- Joins a drone's fold-down arm to two hub plates and stops it both spread and hanging, 90° apart.
- Datum: stop face x = 0, arm outward along +x; arm axis z = 0; mm.
- Plates at z = ±18: four M3 into each, at x -18 and -8.5, y ±10.
- Arm tongue: 18 wide, up to z 12, with a 0.8 washer on each side, on a 4 mm pin at x 4.5, z -8.5. The pin's 7 mm head sits in the +y side; a 2 x 12 cross pin must keep it from turning. Springs 10 across press on the other side with 1.5 kN.
- Latch: 8 wide, on a 3 mm pressed pin at x -4.5, z 10.5. Its lift ends on a floor at z 6.5. A 12 N spring, 5.6 across, stands under its tail at x -13.5.
- Leads, a 7 x 5 bundle just above the arm axis, pass through and must not be pinched.
- Load: 40 N of lift, 381.5 from the pin.
- Outdoors; 300 a year.

Lift of 40 N at 381.5 mm makes 15.3 N m. The tongue presses the stop face 20.5 mm above the pin, so face and pin each take about 750 N. A block milled from 6061 carries this and holds face and pin holes in one piece.

The body is 22 x 28 x 36 mm and fills the space between the plates. Two cheeks, a little over 4 mm thick, reach out round the pin. Beyond the 7 mm head bore, at the cheek's tip, 2 mm of metal remains: 375 N / (2 x 2 x 4.1 mm²) = 23 MPa in shear.

- The fork is 19.7 mm wide, 0.1 mm more than tongue and washers.
- A slot in the +y cheek, 2.2 mm wide, holds the cross pin.
- The leads' window is 14 x 11.5 mm with 0.5 mm chamfers at its two mouths. Between these its walls are whole: side windows cut through to it would leave four sharp upright edges, at x -4 and -19, y ±7, which can chafe the leads as the arm folds.
- The latch runs in an 8.2 mm slot, with a 1 mm deep seat for its spring.
- Side pockets of 15 x 11.5 mm, 5.5 mm deep, save weight. They stop 1.5 mm short of the leads' window; the two skins that this leaves weigh 1.6 g.

The model, in CadQuery:

```python
"""Root bracket."""

import math
import cadquery as cq

M3 = 3
M3_CORE = 2.5
TAP_DEPTH, CORE_DEPTH = 7.5, 9
LEAD_IN = 0.3
PIN_TIGHT = 0.02  # seats of m6 dowels are reamed so much under
GAP = 36
BRACKET_L, BRACKET_W, CHEEK_TOP, EAR_R = 22, 28, 12, 5.5
BRACKET_SCREWS = [(x, y) for x in (-18, -8.5) for y in (-10, 10)]
BRACKET_WINDOW_AT, BRACKET_WINDOW = (-11.5, -1.25), (15, 11.5, 3.5)  # the side pockets; the leads' window is as high
BRACKET_SKIN = 1.5  # between pocket and leads' window, so that no edge inside chafes the leads
CABLE_WINDOW_W, CABLE_WINDOW_R, CABLE_EDGE = 14, 3.2, 0.5  # no face of the bracket closes on the leads
FOLD_X = 4.5
FOLD_Z = -8.5
FOLD_PIN_D = 4
FOLD_HEAD_D = 7
FRICTION_T = 0.8
KEY_L = 12
KEY_IN = 3
KEY_SLOT = (2.2, 2.5)
TONGUE_W = 18
SIDE_PLAY = 0.1
FOLD_HEAD_Y = TONGUE_W / 2 + FRICTION_T
FORK_Y = (-FOLD_HEAD_Y, FOLD_HEAD_Y + SIDE_PLAY)
PIN_D = 3
RUN_PLAY = 0.05
LATCH_X = -4.5
LATCH_Z = 10.5
LATCH_W = 8
LATCH_FLOOR = 6.5
LATCH_SPRING_X = -13.5
SPRING_SEAT_D = 6.2
BRACKET_SEAT = 1


def tangent(spot, centre, radius, side):
    """Where a line from the spot touches the circle; side 1 has the circle on the line's right."""
    bearing = math.atan2(spot[1] - centre[1], spot[0] - centre[0]) - side * math.acos(radius / math.dist(spot, centre))
    return centre[0] + radius * math.cos(bearing), centre[1] + radius * math.sin(bearing)


def ear(first, last, centre, radius, plane="XZ"):
    """Two flanks that run clockwise from the first corner round a circle to the last."""
    a, b = tangent(first, centre, radius, 1), tangent(last, centre, radius, -1)
    return (
        cq.Workplane(plane)
        .moveTo(*first)
        .lineTo(*a)
        .tangentArcPoint(b, relative=False)
        .lineTo(*last)
        .close()
    )


bracket = (
    cq.Workplane("XY", origin=(-BRACKET_L / 2, 0, 0))
    .box(BRACKET_L, BRACKET_W, GAP)
    .union(ear((0, CHEEK_TOP), (0, -GAP / 2), (FOLD_X, FOLD_Z), EAR_R).extrude(BRACKET_W / 2, both=True))
)
bracket = bracket.cut(
    cq.Workplane("XY", origin=(0, FORK_Y[0], 0))
    .box(BRACKET_L, FORK_Y[1] - FORK_Y[0], GAP, centered=(False, False, True))
)

cable_window = (
    cq.Workplane("YZ", origin=(0, 0, BRACKET_WINDOW_AT[1]))
    .rect(CABLE_WINDOW_W, BRACKET_WINDOW[1])
    .extrude(-BRACKET_L)
    .edges("|X")
    .fillet(CABLE_WINDOW_R)
)
window_y, window_z = CABLE_WINDOW_W / 2 + 1, BRACKET_WINDOW[1] / 2 + 1
bracket = (
    bracket.cut(cable_window)
    .edges(
        cq.selectors.BoxSelector(
            (-BRACKET_L - 1, -window_y, BRACKET_WINDOW_AT[1] - window_z),
            (1, window_y, BRACKET_WINDOW_AT[1] + window_z),
            boundingbox=True,
        )
    )
    .edges("not |X")
    .chamfer(CABLE_EDGE)
)

for s in (1, -1):
    bracket = bracket.cut(
        cq.Workplane("XZ", origin=(BRACKET_WINDOW_AT[0], s * BRACKET_W / 2, BRACKET_WINDOW_AT[1]))
        .rect(BRACKET_WINDOW[0], BRACKET_WINDOW[1])
        .extrude((BRACKET_W - CABLE_WINDOW_W) / 2 - BRACKET_SKIN, both=True)
        .edges("|Y")
        .fillet(BRACKET_WINDOW[2])
    )

bracket = bracket.cut(
    cq.Workplane("XY", origin=(-BRACKET_L / 2, 0, LATCH_FLOOR))
    .box(BRACKET_L, LATCH_W + 2 * SIDE_PLAY, GAP, centered=(True, True, False))
)
bracket = bracket.cut(
    cq.Workplane("XY", origin=(LATCH_SPRING_X, 0, LATCH_FLOOR)).circle(SPRING_SEAT_D / 2).extrude(-BRACKET_SEAT)
)

bracket = (
    bracket.copyWorkplane(cq.Workplane("ZX", origin=(0, BRACKET_W / 2, 0)))
    .pushPoints([(FOLD_Z, FOLD_X)])
    .cskHole(FOLD_HEAD_D, FOLD_HEAD_D + 2 * LEAD_IN, 90, depth=BRACKET_W / 2)
    .pushPoints([(FOLD_Z, FOLD_X)])
    .hole(FOLD_PIN_D + RUN_PLAY, BRACKET_W)
)
bracket = bracket.cut(
    cq.Workplane("XZ", origin=(FOLD_X + (KEY_IN - KEY_L) / 2, BRACKET_W / 2, FOLD_Z))
    .slot2D(KEY_L - KEY_IN + KEY_SLOT[0], KEY_SLOT[0])
    .extrude(KEY_SLOT[1])
)
bracket = (
    bracket.copyWorkplane(cq.Workplane("ZX", origin=(0, BRACKET_W / 2, 0)))
    .pushPoints([(LATCH_Z, LATCH_X)])
    .cskHole(PIN_D - PIN_TIGHT, PIN_D - PIN_TIGHT + 2 * LEAD_IN, 90, depth=BRACKET_W)
)

for s in (1, -1):
    for d, depth in ((M3, TAP_DEPTH), (M3_CORE, CORE_DEPTH)):
        bracket = bracket.cut(
            cq.Workplane("XY", origin=(0, 0, s * GAP / 2))
            .pushPoints(BRACKET_SCREWS)
            .circle(d / 2)
            .extrude(-s * depth)
        )

result = bracket
```
